A strap 50.8 mm wide pulls a pad against the front of the thigh with up to 145 N each time the wearer of a back support bends. By itself it would press a narrow band into the leg. A stiff layer inside the pad must spread the pull.

- The pad curves about the thigh's axis. Its outer cloth lies at a radius of 95 mm.
- Inside the stiff layer comes foam, 20 mm thick, with its outer face at a radius of 93.5 mm.
- The foam is 108 mm high and about 284 mm long round the curve, measured at the cloth's radius of 95 mm.
- No hard edge may be felt through the foam's rim, or wear through the cloth.
- The pad is washed and meets sweat.
- Thighs differ, so the layer should let itself be bent a little by hand.

Needed: 20 a year.

Only 1.5 mm lies between foam and cloth, which suits a sheet. I choose 5052-H32 aluminium: it rolls to this radius without cracking, stands up to sweat, and can be eased by hand to fit a thigh. A moulded shell would need a tool for 20 pieces a year and could not be bent afterwards.

The blank is laser-cut flat and rolled to an outer radius of 95 mm. It is 90 mm high, so it carries the strap's pull well beyond the strap's own 50.8 mm. It covers about 160° of the thigh, or 266 mm along the curve.

The foam stands out by 9 mm on every side, which keeps the metal's edge off the leg. The four corners are rounded to R10, so that they do not work through the cloth. The strap also presses the cloth onto the sheet's edges at both ends, and edges left square by the laser can wear it through. So they are rounded to 0.5 mm all round, on both faces, which leaves 0.5 mm of the sheet's 1.5 mm flat between them. The blank is deburred and rounded while it is flat, before it is rolled. There are no holes, as the foam is glued on.

The part in CadQuery (millimetres):

```python
"""Thigh shell."""

import math
import cadquery as cq

PAD_R = 95
PAD_ARC = 290
PAD_H = 114
PAD_SHEET = 1.5
PAD_ANGLE = round(math.degrees(PAD_ARC / PAD_R))
SHELL_INSET, SHELL_R = 12, 10  # foam stands out beyond the sheet on all sides
SHELL_EDGE = 0.5  # the strap presses the cloth onto the sheet's edges; they are rounded before it is rolled


def pad_angle(inset):
    return PAD_ANGLE - 2 * math.degrees(inset / PAD_R)


def pad_layer(inside, outside, inset):
    """A part of a ring about the thigh, drawn in by inset from the pad's rim."""
    angle = pad_angle(inset)
    return (
        cq.Workplane("YZ")
        .moveTo((inside + outside) / 2, 0)
        .rect(outside - inside, PAD_H - 2 * inset)
        .revolve(angle, (0, 0, 0), (0, 1, 0))
        .rotate((0, 0, 0), (0, 0, 1), -angle / 2)
    )


def make_thigh_shell():
    return (
        pad_layer(PAD_R - PAD_SHEET, PAD_R, SHELL_INSET)
        .edges()
        .filter(lambda e: e.Length() < 2 * PAD_SHEET)
        .fillet(SHELL_R)
        .edges()
        .filter(lambda e: e.Length() > 2 * PAD_SHEET)
        .fillet(SHELL_EDGE)  # all but the eight short edges across the thickness
    )


result = make_thigh_shell()
```
